Design the fixed half of a flat rotary joint between two robot modules. Heights are from its mating face. A standard servo hangs below, output on the axis, with its lugs between 0.1 and 2.6 mm, its case up to 8.6 mm and its 13 mm collar up to 11.1 mm; the far lug's holes are 34 mm from the axis, over the next module's solid corner, where a screw's head has no room. Beside the servo, its 22 mm square interface board hangs below the mating face on two M2 screws, 13.5 and 29.5 mm to the side of the axis and 8.5 mm toward the far lug. A ball bearing of 30 × 37 × 4 mm sits from 10 to 14 mm and takes 2 N m of tilt. A windowed circuit board lies between 1.6 and 3.2 mm, with eight 4.76 mm magnets 41.3 mm out and contacts at 42.2 mm. The turning half sweeps past at 4.8 mm, from 33 mm radius outward. The servo can stall at 3.4 N m, and the next face offers four 4.2 mm keyholes, 1.6 mm deep and 36.9 mm from the axis, to react it. Fifteen are needed yearly.

The deck is a 1.6 mm plate under the board that rises through its window to 4.4 mm. From there a pedestal climbs over the servo to the bearing.

It is printed in PLA with the bearing's spigot upright, and the spigot is then milled to 29.94 mm, since a print alone would not centre the ring. The ring is bonded against a 32 mm shoulder: 2 N m shears the bond by 2000 / (π × 15² × 4) = 0.7 MPa.

Three 4 mm pegs enter the keyholes below. At stall the two opposite ones carry 3.4 / (2 × 0.0369) = 46 N each, so the torque does not hang on friction. The fourth place is left to the servo's far lug. That lug cannot be screwed, so two 3 mm pegs locate it, and the near lug gets M3 inserts. Past the far lug's end a pocket that stopped 37.2 mm from the axis would leave a wall of only 0.2 mm between 1.6 and 2.6 mm height, too thin to print. That wall would carry nothing, so the pocket runs on to 37.6 mm, out through the end of the pad at 37.4 mm. The plate below keeps 1.2 mm between the pocket and the magnets' holes.

Outside 33.3 mm radius the rim drops by 0.6 mm, which gives the turning half 1.0 mm of air when it tilts.

The model, in CadQuery:

```python
"""Wrist deck."""

import math
import cadquery as cq

PITCH = 101.6
HALF = PITCH / 2
FACE_EDGE, FACE_WINDOW = HALF, 45.8  # |u| + |v| on the outer and inner edge of the face's four diagonal sides
FACE = 3.2
BOARD = 1.6
OVERLAY = FACE - BOARD
GUSSET_EDGE, FLARE = 52.8, (14, 9)  # the outline swells round the magnets, between these values of |v|
BOARD_GUSSET_R = 34.8
WINDOW_FILLET = 8
FINGER_PLAY = 0.1
MAGNET_R = 41.3
MAGNET_GAP = 12
MAGNET_HOLE = 4.95
CONTACT_R, CONTACT_L, CONTACT_W, CONTACT_PLAY = 42.2, 5.6, 5, 0.2
SCREW_R = 36.9
KEYHOLE = 4.2
M2_INSERT, M3_INSERT, INSERT_DEPTH = 3, 4, 3.5  # heat-set inserts
SERVO_NEAR, SERVO_FAR, SERVO_W, SERVO_TOP = 10, 30, 20, 35.5
LUG_Z = 27
LUG_T = 2.5
LUG_OUT = 7
LUG_W = 17
FAR_LUG, NEAR_LUG = ([(x, y) for y in (-5, 5)] for x in (-34, 14))  # standard servo, 48 x 10
COLLAR_D = 13
POCKET_PLAY = 0.2
LEAD_IN = 0.4
DECK_TOP = 4.4
DECK_PLAY = 0.2
DECK_RELIEF, DECK_RELIEF_R = 0.6, (32, 33.3)  # the deck's rim falls away under the turning half, which dips as the joint tilts
WRIST_SERVO_Z = 0.1 - LUG_Z  # the servo's bottom
LUG_PAD_W, LUG_PEG = 19.6, 3
SLEW, SLEW_Z, BOND = (30, 37, 4), 10, 0.06
PEDESTAL_D, PEDESTAL_TOP, SLEW_SHOULDER = 37, 8.4, 32
KEY_H = 1.4
KEY_PLAY = 0.1
WRIST_BOARD = (  # the interface board, under the deck
    cq.Location((-1, 21.5, 0))
    * cq.Location((0, 0, 0), (0, 0, 1), -90)
    * cq.Location((0, 0, 0), (1, 0, 0), 180)
)
NODE_HOLES = [(-8, 7.5), (8, 7.5)]
UP = (True, True, False)
CORNERS = (0, 90, 180, 270)


def turned(points, angle):
    c, s = math.cos(math.radians(angle)), math.sin(math.radians(angle))
    return [(u * c - v * s, u * s + v * c) for u, v in points]


def all_round(points):
    """The points of one corner, at all four."""
    return [p for angle in CORNERS for p in turned(points, angle)]


def octagon(diagonal, flat):
    """A square on its corner, with the corners cut off."""
    return all_round([(flat, flat - diagonal), (flat, diagonal - flat)])


def fingered(tip):
    """A face's outline: each tip is half finger and half recess, so that six equal faces interlock."""
    recess = tip - BOARD - FINGER_PLAY
    flare = [(FACE_EDGE - FLARE[0], FLARE[0]), (GUSSET_EDGE - FLARE[1], FLARE[1])]
    return all_round([*[(u, -v) for u, v in flare], (recess, recess - GUSSET_EDGE), (recess, FINGER_PLAY), (tip, FINGER_PLAY), (tip, GUSSET_EDGE - tip), *reversed(flare)])


def window(inset=0, gusset=BOARD_GUSSET_R):
    """The window of the circuit board, or what fits into it."""
    points = octagon(FACE_WINDOW - inset * math.sqrt(2), gusset - inset)
    return cq.Sketch().polygon([*points, points[0]]).vertices().fillet(WINDOW_FILLET - inset).reset()


MAGNETS = all_round([(MAGNET_R, -MAGNET_GAP / 2), (MAGNET_R, MAGNET_GAP / 2)])

middle, length = (SERVO_NEAR - SERVO_FAR) / 2, SERVO_NEAR + SERVO_FAR + 2 * POCKET_PLAY
lug_top, peg = WRIST_SERVO_Z + LUG_Z + LUG_T, KEYHOLE / 2 - KEY_PLAY

deck = (
    cq.Workplane("XY")
    .polyline(fingered(HALF)).close()
    .pushPoints(MAGNETS).circle(MAGNET_HOLE / 2)
    .polarArray(CONTACT_R, 0, 360, 4).rect(CONTACT_L + 2 * CONTACT_PLAY, CONTACT_W + 2 * CONTACT_PLAY)
    .extrude(OVERLAY)
)

# rises through the board's window
plug = cq.Workplane("XY").placeSketch(window(DECK_PLAY)).extrude(DECK_TOP)
lug_pad = (
    cq.Workplane("XY")
    .box(2 * (LUG_OUT + 2 * DECK_PLAY), LUG_PAD_W, DECK_TOP, centered=UP)
    .edges("|Z").fillet(1.5)
    .translate((-SERVO_FAR, 0, 0))
)
relief = (
    cq.Workplane("XZ")
    .polyline([(DECK_RELIEF_R[0], DECK_TOP), (DECK_RELIEF_R[1], DECK_TOP - DECK_RELIEF), (HALF, DECK_TOP - DECK_RELIEF), (HALF, DECK_TOP)])
    .close()
    .revolve(360, (0, 0), (0, 1))
)
deck = deck.union(plug).union(lug_pad).cut(relief)

pedestal = cq.Workplane("XY").circle(PEDESTAL_D / 2).extrude(PEDESTAL_TOP)
shoulder = cq.Workplane("XY").circle(SLEW_SHOULDER / 2).extrude(SLEW_Z)
spigot = (
    cq.Workplane("XY")
    .circle((SLEW[0] - BOND) / 2).extrude(SLEW_Z + SLEW[2])
    .faces(">Z").edges().chamfer(LEAD_IN)
)
deck = deck.union(pedestal).union(shoulder).union(spigot)

# pegs for the keyholes of the next face
keys = cq.Workplane("XY").polarArray(SCREW_R, -90, 180, 3).circle(peg).extrude(-KEY_H)
deck = deck.union(keys).faces("<Z").edges().chamfer(LEAD_IN)

servo = (
    cq.Workplane("XY", origin=(middle, 0, 0))
    .box(length, SERVO_W + 2 * POCKET_PLAY, WRIST_SERVO_Z + SERVO_TOP + POCKET_PLAY, centered=UP)
)
lugs = (  # out through the pad's far end, where a wall would be too thin to print
    cq.Workplane("XY", origin=(middle, 0, 0))
    .box(length + 2 * (LUG_OUT + 2 * DECK_PLAY), LUG_W + 2 * POCKET_PLAY, lug_top, centered=UP)
)
collar = cq.Workplane("XY").circle(COLLAR_D / 2 + POCKET_PLAY).extrude(SLEW_Z + SLEW[2] + 1, both=True)
near_inserts = (
    cq.Workplane("XY", origin=(0, 0, lug_top))
    .pushPoints(NEAR_LUG).circle(M3_INSERT / 2).extrude(INSERT_DEPTH + 1)
)
deck = deck.cut(servo).cut(lugs).cut(collar).cut(near_inserts)

# the far lug lies over the next face's gusset, so it is pegged
lug_pegs = (
    cq.Workplane("XY")
    .pushPoints(FAR_LUG).circle(LUG_PEG / 2).extrude(LEAD_IN + lug_top)
    .faces("<Z").edges().chamfer(LEAD_IN)
)
node_inserts = (
    cq.Workplane("XY")
    .pushPoints([(WRIST_BOARD * cq.Location((x, y, 0))).toTuple()[0] for x, y in NODE_HOLES])
    .circle(M2_INSERT / 2).extrude(INSERT_DEPTH)
)
deck = deck.union(lug_pegs).cut(node_inserts)

result = deck
```
